- Closes the left end of a mower's battery and electrics box, and carries its fan and charging socket.
- Datum: the box's lower front corner, y to the rear and z up.
- Box outline, over walls and lid: (0, 0), (83, 0), (195, 72), (195, 209.6), (71, 310), (0, 310).
- Walls: 1.5 mm steel sheet, ending against this piece. The lid has to lift off past it.
- Inside, a seat for the lid's seal follows roof, slope and rear, down to 5.5 mm below the outline.
- Fan: 92 mm square, screws on an 82.5 mm square; a 94 mm filter covers it outside.
- Socket: 22 mm barrel, two M4 screws 34 mm apart.
- Rain, dust, vibration. Weight counts.
- 400 a year.

This end carries only a fan and a socket, so 1.5 mm DC01 is enough, the same sheet as the walls to which it is welded. It is a flat plate with no flanges. It follows the box's outline, so it finishes level with the lid and shields the lid's side edge. The corners have a radius of 4 mm.

I put the fan at (106, 162). Its filter then stays about 29 mm inside the sloping edge, clear of the seal's seat, and the opening begins well above the floor. That opening is 86 mm, which leaves a 3 mm rim for the fan's frame to close on. Four 4.5 mm holes take its screws.

The socket goes above and ahead of the fan, at (43, 254), where a hand reaches it without touching the filter. It has a 22.5 mm hole with a 4.5 mm hole on each side.

The laser cuts everything in one pass. The plate is powder coated after welding.

CAD program (FreeCAD, mm):

```python
"""Left box end. The box's lower front corner, the brief's datum, lies at y = 325, z = 140 here; x = 0 is the inner face."""

from math import radians, tan
import FreeCAD as App
import Part
from FreeCAD import Vector

SIDES = (1, -1)  # left, right
THIN = 1.5
CLEAR = {3: 3.4, 4: 4.5, 5: 5.5, 6: 6.6, 8: 9, 10: 11, 12: 13}  # clearance holes
BOX_FRONT = 325
BOX_REAR = 520
BOX_TOP = 450
BOX_FLOOR = 140
BOX_RIDGE = 396
BOX_KEEL = 408
BOX_KNEE = 212
LID_SLOPE = 39
BOX_EAVE = BOX_TOP - (BOX_REAR - BOX_RIDGE) * tan(radians(LID_SLOPE))
FAN = (431, 302)
FAN_SIZE = 92
FAN_HOLES = 82.5
SOCKET = (368, 394)
SOCKET_D = 22
SOCKET_HOLES = 34


def plus(a, b):
    return (a[0] + b[0], a[1] + b[1])


def holes(points, d):
    """Cylinders along x, to be cut through."""
    return [Part.makeCylinder(d / 2, THIN, Vector(0, y, z), Vector(1, 0, 0)) for y, z in points]


def box_end():
    corners = [(BOX_FRONT, BOX_FLOOR), (BOX_KEEL, BOX_FLOOR), (BOX_REAR, BOX_KNEE), (BOX_REAR, BOX_EAVE), (BOX_RIDGE, BOX_TOP),
               (BOX_FRONT, BOX_TOP)]
    points = [Vector(0, y, z) for y, z in corners]
    plate = Part.Face(Part.makePolygon(points + points[:1])).extrude(Vector(THIN, 0, 0))
    return plate.makeFillet(4, [e for e in plate.Edges if e.BoundBox.XLength > THIN / 2])


FAN_SCREWS = [(a * FAN_HOLES / 2, b * FAN_HOLES / 2) for a in SIDES for b in SIDES]
SOCKET_SCREWS = [(s * SOCKET_HOLES / 2, 0) for s in SIDES]

end = box_end()
screws = [plus(FAN, p) for p in FAN_SCREWS] + [plus(SOCKET, p) for p in SOCKET_SCREWS]
for points, d in (([FAN], FAN_SIZE - 6), ([SOCKET], SOCKET_D + 0.5), (screws, CLEAR[4])):
    end = end.cut(holes(points, d))

result = end
Part.show(result)
```
